Housing for three AA cells (up to 14.5 × 50.5 mm) in a school toy, open downward. Room 80 × 50 × 20 mm. Datum: its centre, underside z = 0.
- Cells: along x, centred at x = -1.6, y = 15.3, 0, -15.3, z = 10.2; plus toward +x, -x, +x. A reversed cell must not connect.
- Contacts: 0.2 mm spring strip, tongues at x = -28.15 and 24.95. Singles 8.5 mm wide at (left, -15.3) and (right, 15.3); pairs 23.8 mm wide at (left, 7.65) and (right, -7.65). Barbs add 0.3 mm per edge.
- Slide switch: (31.5, -11), ear holes 15 mm apart along y, 3 mm travel, worked from above by a slider with a 5.6 mm square sleeve.
- Wiring cover: below switch and fuse, on three 1.7 mm tapping screws, two through the switch's ears and one at (31.5, 19.5).
- Fuse: 3 × 7.4 × 7 mm at (35.2, 10.6).
- Lead: right end, y = -15, z = 6.5, 4 mm neck. The 1.1 mm minus wire comes from the left.
- Door: M2 screws at (-34.3, -3.4) and (34.3, 3.4), 22 N each. Its finger tab, 13 mm wide and 2 mm thick, lies in the left end's rim at y = 0.

20,000 a year.

Everything inside has to open toward the rim, so that one core can form it. The case is an ABS moulding with 2 mm walls and 0.6° of draft.

Two cradles of 7.4 mm radius carry the cells. Each contact drops into a slot 0.2 mm wider than its strip; its barbs bite 0.2 mm into each end and hold it without a screw. Keepers beside each tongue stop a cell before the spring lies flat.

At every plus contact stand two ribs 6.4 mm apart. They pass a cell's pip but hold a flat end off the tongue. Plus and minus signs are moulded in as well.

The switch lies under a recess 1.4 mm deep, out of the way of knocks. Bosses 5.6 mm across, tied to the walls, take brass inserts for the door, since cells are changed often and threads in plastic would wear. A groove along the front wall pinches the minus wire in the corner above the front cell. The lead's notch widens toward the rim, so it needs no slide.

CAD program (CadQuery, mm):

```python
"""Battery case."""

import math
import cadquery as cq

SIDES = (-1, 1)
DRAFT, SHUT_OFF = 0.6, 4
CELL = 10
MODULE = 2 * CELL
GAP = 0.05  # each outer face lies this far inside the room of 80 x 50 x 20
EDGE_R = 0.5
SMALL_PILOT = 1.35
POCKET = 2.8
END_PLAY = 0.2
SNUG = 0.04
ROOM = 0.2
CRUSH, CRUSH_R = 0.09, 0.5  # the press between ribs, and a rib's radius
BOX_L = 80 - 2 * GAP
BOX_WALL = 2
BOX_R = 0.8
BOX_TOP = MODULE - GAP
CEILING = BOX_TOP - BOX_WALL
INNER_T = 1.1
BATTERY_W = 50 - 2 * GAP
AA_L = 50.3
AA_PITCH = 15.3
AA_Z = 10.2
AA_X, CRADLE_R, CRADLE_H, CRADLE_PITCH = -1.6, 7.4, 5, 30
AA_PIP, AA_WAYS = 1.2, (1, -1, 1)  # the height of the plus pip; the way in x that each cell points
STRIP_T = 0.2
STRIP_W = 6
CLIP_GAP = 1.8
CLIP_Z = 3.6
CLIP_BACK = 6
STAND_OFF = 1.4
LEAF_W = 8.5
BARB = 0.3
LEAF_TOP, BACKING = CLIP_Z + CLIP_BACK, CLIP_GAP + STRIP_T + GAP  # the end of the leg, and how far its wall stands behind the tongue's root
LEAF_SLOT, KEEPER, WIRE_NOTCH = 0.5, (2.6, 2), 3
TOOTH = 1.2
TOOTH_H = 1.4
GUARD_Z = 6.5
SIGN, SIGN_X, SIGN_H = (4, 1), 20, 0.3
CONTACT_XS = [AA_X + s * (AA_L / 2 + STAND_OFF) for s in SIDES]
CONTACT_SEATS = [(x, s, s * y, width) for x, s in zip(CONTACT_XS, SIDES) for y, width in ((AA_PITCH, LEAF_W), (-AA_PITCH / 2, LEAF_W + AA_PITCH))]  # a terminal and a bridge at each end
LANE_Y, LANE_H, LANE_ROOM = -22.25, 2.3, 0.5  # the groove that pinches the minus lead, in front of the front cell, and its widening at the contacts' walls
DOOR_WAIST = (1.4, 5)
INSERT = (3, 4)
DOOR_SCREWS = [(s * 34.3, s * 3.4) for s in SIDES]
DOOR_SINK = 2
DOOR_BOSS = 5.6
DOOR_TIE = 3.2
TAB_W = 13
SWITCH_AT, SWITCH_TRAVEL = (31.5, -11), 3
RECESS = (8, 20, 1.4)
RECESS_FLOOR = 1.2
SWITCH_HOLES = 15
SWITCH_BOSS = 4
SWITCH_BOSS_H = 3.8
SLEEVE = 5.6
RECESS_UNDER = BOX_TOP - RECESS[2] - RECESS_FLOOR
SWITCH_TOP = RECESS_UNDER - SWITCH_BOSS_H
SWITCH_SCREWS = [(SWITCH_AT[0], SWITCH_AT[1] + side * SWITCH_HOLES / 2) for side in SIDES]
COVER_SCREWS = [*SWITCH_SCREWS, (SWITCH_AT[0], 19.5)]
FUSE_AT = (35.2, 10.6)
FUSE_BODY = (3, 7.4, 7)
GROMMET_Y = -15
GROMMET_Z = 6.5
GROMMET_NECK = 4
KEY_PLAY = 0.2
LEAD_D = 1.1


def level(z):
    return cq.Workplane("XY", origin=(0, 0, z))


def shell(length, width, bottom, top, wall, radius):
    """A drafted cup, open downward, with rounded edges."""
    cavity = level(bottom).rect(length - 2 * wall, width - 2 * wall).extrude(top - bottom - wall, taper=DRAFT)
    return (
        level(bottom)
        .rect(length, width)
        .extrude(top - bottom, taper=DRAFT)
        .edges("not <Z")
        .fillet(radius)
        .cut(cavity)
    )


DOOR_SEAT = GAP + DOOR_SINK + DOOR_WAIST[1]
AA_YS = (AA_PITCH, 0, -AA_PITCH)
CRADLE_XS = [AA_X + side * CRADLE_PITCH / 2 for side in SIDES]


def ribbed(length, width):
    """A socket that stands clear of what it holds, but for a rib on each side."""
    ribs = [(side * ((length - CRUSH) / 2 + CRUSH_R), 0) for side in SIDES]
    ribs += [(0, side * ((width - CRUSH) / 2 + CRUSH_R)) for side in SIDES]
    place = level(CEILING).center(*FUSE_AT)
    return (
        place.rect(length + 2 * ROOM, width + 2 * ROOM)
        .extrude(-POCKET)
        .cut(level(CEILING).center(*FUSE_AT).pushPoints(ribs).circle(CRUSH_R).extrude(-POCKET))
    )


def grommet_notch():
    """On the right end's face; it widens toward the rim."""
    neck = GROMMET_NECK / 2
    rim = neck + GROMMET_Z * math.tan(math.radians(SHUT_OFF))
    return (
        cq.Workplane("YZ", origin=(BOX_L / 2, GROMMET_Y, GROMMET_Z))
        .moveTo(-rim, -GROMMET_Z)
        .lineTo(-neck, 0)
        .threePointArc((0, neck), (neck, 0))
        .lineTo(rim, -GROMMET_Z)
        .close()
        .extrude(-2 * BOX_WALL)
    )


SOLDER_Z = LEAF_TOP - 1.6

growth, front = 2 * (CEILING - CLIP_Z) * math.tan(math.radians(DRAFT)), LANE_Y + LEAD_D / 2 - GAP
across, plus_ends = BATTERY_W / 2 - 0.75 * BOX_WALL - front, [(CONTACT_XS[way > 0], y, way) for y, way in zip(AA_YS, AA_WAYS)]
cheeks = [(x, side, y + edge * ((width + TOOTH) / 2 + BARB)) for x, side, y, width in CONTACT_SEATS for edge in SIDES]

case = shell(BOX_L, BATTERY_W, GAP, BOX_TOP, BOX_WALL, BOX_R)

# a keeper on each side of each tongue, which also stops a cell before the tongue lies flat
keeper_pitch = STRIP_W + KEEPER[1] + 2 * KEY_PLAY
case = case.union(
    level(CEILING)
    .pushPoints([
        (x + side * (CLIP_GAP + STRIP_T) / 2, y + edge * keeper_pitch / 2)
        for x, side in zip(CONTACT_XS, SIDES) for y in AA_YS for edge in SIDES
    ])
    .rect(*KEEPER)
    .extrude(GUARD_Z - CEILING, taper=DRAFT)
)

# slots behind the keepers, in whose ends the contacts' barbs bite
for x, side, y, width in CONTACT_SEATS:
    case = case.cut(
        level(GUARD_Z)
        .center(x + side * BACKING, y)
        .rect(2 * LEAF_SLOT, width + KEY_PLAY)
        .extrude(LEAF_TOP - GUARD_Z, taper=DRAFT)
    )

# walls that the contacts' legs lean on, with a cheek on each side of each contact
case = case.union(
    level(CEILING)
    .pushPoints([(x + side * (BACKING + INNER_T / 2), front + LANE_ROOM) for x, side in zip(CONTACT_XS, SIDES)])
    .rect(INNER_T + growth, across - LANE_ROOM, centered=(True, False))
    .extrude(CLIP_Z - CEILING, taper=DRAFT)
)
case = case.union(
    level(CEILING)
    .pushPoints([(x + side * (CLIP_GAP + STRIP_T) / 2, y) for x, side, y in cheeks])
    .rect(KEEPER[0], TOOTH + growth)
    .extrude(CLIP_Z - CEILING, taper=DRAFT)
)

# a tooth on each cheek; the door lies just under them
case = case.union(
    level(CLIP_Z)
    .pushPoints([(x + side * CLIP_GAP / 2, y) for x, side, y in cheeks])
    .rect(CLIP_GAP - 2 * GAP, TOOTH)
    .extrude(-TOOTH_H)
)

# a notch behind each terminal for its wire
case = case.cut(
    level(CLIP_Z)
    .pushPoints([(x + side * BACKING, side * AA_PITCH) for x, side in zip(CONTACT_XS, SIDES)])
    .rect(WIRE_NOTCH, WIRE_NOTCH)
    .extrude(SOLDER_Z + LEAD_D - CLIP_Z, taper=DRAFT)
)

# two ribs at each plus contact pass the pip, and keep a cell's flat end off the tongue
rib_pitch = STRIP_W + TOOTH + 2 * KEY_PLAY
rib_in, rib_out = STAND_OFF + AA_PIP, CLIP_GAP / 2
case = case.union(
    level(CEILING)
    .pushPoints([
        (x + way * (rib_out - rib_in) / 2, y + edge * rib_pitch / 2)
        for x, y, way in plus_ends for edge in SIDES
    ])
    .rect(rib_in + rib_out, TOOTH)
    .extrude(GUARD_Z - CEILING, taper=DRAFT)
    .edges(cq.selectors.BoxSelector(
        (AA_X - AA_L / 2, -BATTERY_W / 2, GUARD_Z - GAP),
        (AA_X + AA_L / 2, BATTERY_W / 2, GUARD_Z + GAP),
    ))
    .chamfer(AA_PIP)
)

# a raised plus or minus over each end of each cell
case = case.union(
    level(CEILING)
    .pushPoints([(AA_X + side * SIGN_X, y) for y in AA_YS for side in SIDES])
    .rect(SIGN[1], SIGN[0])
    .extrude(-SIGN_H)
)
case = case.union(
    level(CEILING)
    .pushPoints([(AA_X + way * SIGN_X, y) for y, way in zip(AA_YS, AA_WAYS)])
    .rect(*SIGN)
    .extrude(-SIGN_H)
)

# cradles
case = case.union(
    level(CEILING)
    .pushPoints([(x, front) for x in CRADLE_XS])
    .rect(INNER_T + 0.1, across, centered=(True, False))
    .extrude(-CRADLE_H, taper=DRAFT)
)
case = case.cut(
    cq.Workplane("YZ", origin=(AA_X, 0, AA_Z))
    .pushPoints([(y, 0) for y in AA_YS])
    .circle(CRADLE_R)
    .extrude(CRADLE_PITCH / 2 + INNER_T, both=True)
)

# the rib of the minus lead's groove
case = case.union(
    level(CEILING)
    .center(AA_X, front)
    .rect(AA_L + 2 * STAND_OFF + CLIP_GAP, INNER_T, centered=(True, False))
    .extrude(-LANE_H, taper=DRAFT)
)

# bosses for the brass inserts, tied to the walls beside them
case = case.union(
    level(CEILING)
    .pushPoints(DOOR_SCREWS)
    .circle(DOOR_BOSS / 2)
    .extrude(DOOR_SEAT - CEILING, taper=DRAFT)
)
case = case.union(
    level(CEILING)
    .center(CONTACT_XS[0] - BACKING - INNER_T, DOOR_SCREWS[0][1])
    .rect(BOX_WALL, DOOR_TIE)
    .extrude(DOOR_SEAT - CEILING, taper=DRAFT)
)
case = case.union(
    level(CEILING)
    .pushPoints([(math.copysign(BOX_L / 2 - BOX_WALL, x), y) for x, y in DOOR_SCREWS])
    .rect(2 * BOX_WALL - 1, DOOR_TIE)
    .extrude(DOOR_SEAT + 1 - CEILING, taper=DRAFT)
)
case = case.cut(
    level(DOOR_SEAT)
    .pushPoints(DOOR_SCREWS)
    .circle(INSERT[0] / 2)
    .extrude(CEILING - DOOR_SEAT, taper=DRAFT)
)

# floor of the switch's recess
case = case.union(
    level(CEILING)
    .center(*SWITCH_AT)
    .rect(RECESS[0] + 2 * INNER_T, RECESS[1] + 2 * INNER_T)
    .extrude(RECESS_UNDER - CEILING)
    .edges("|Z")
    .fillet(1)
)
case = case.cut(
    level(BOX_TOP)
    .center(*SWITCH_AT)
    .rect(*RECESS[:2])
    .extrude(-RECESS[2])
    .edges("|Z")
    .fillet(EDGE_R)
)
case = case.cut(
    level(BOX_TOP)
    .center(*SWITCH_AT)
    .box(SLEEVE + 2 * ROOM, SLEEVE + SWITCH_TRAVEL + 2 * END_PLAY, CELL)
)

# bosses for the switch and the wiring cover
case = case.union(
    level(CEILING)
    .pushPoints(COVER_SCREWS)
    .circle(SWITCH_BOSS / 2)
    .extrude(SWITCH_TOP - CEILING, taper=DRAFT)
)
case = case.cut(
    level(SWITCH_TOP)
    .pushPoints(COVER_SCREWS)
    .circle(SMALL_PILOT / 2 + SNUG / 2)
    .extrude(SWITCH_BOSS_H + ROOM, taper=DRAFT)
)

# the fuse's pocket
case = case.union(
    level(CEILING)
    .center(*FUSE_AT)
    .rect(*[size + 2 * (INNER_T + ROOM) for size in FUSE_BODY[:2]])
    .extrude(-POCKET)
    .edges("|Z")
    .fillet(1)
    .cut(ribbed(*FUSE_BODY[:2]))
)

# notch for the door's finger tab
case = case.cut(
    cq.Workplane("XY", origin=(-BOX_L / 2, 0, GAP))
    .box(2 * BOX_WALL + 1, TAB_W + 2 * KEY_PLAY, 2 * (BOX_WALL + KEY_PLAY))
)
case = case.cut(grommet_notch())

result = case
```
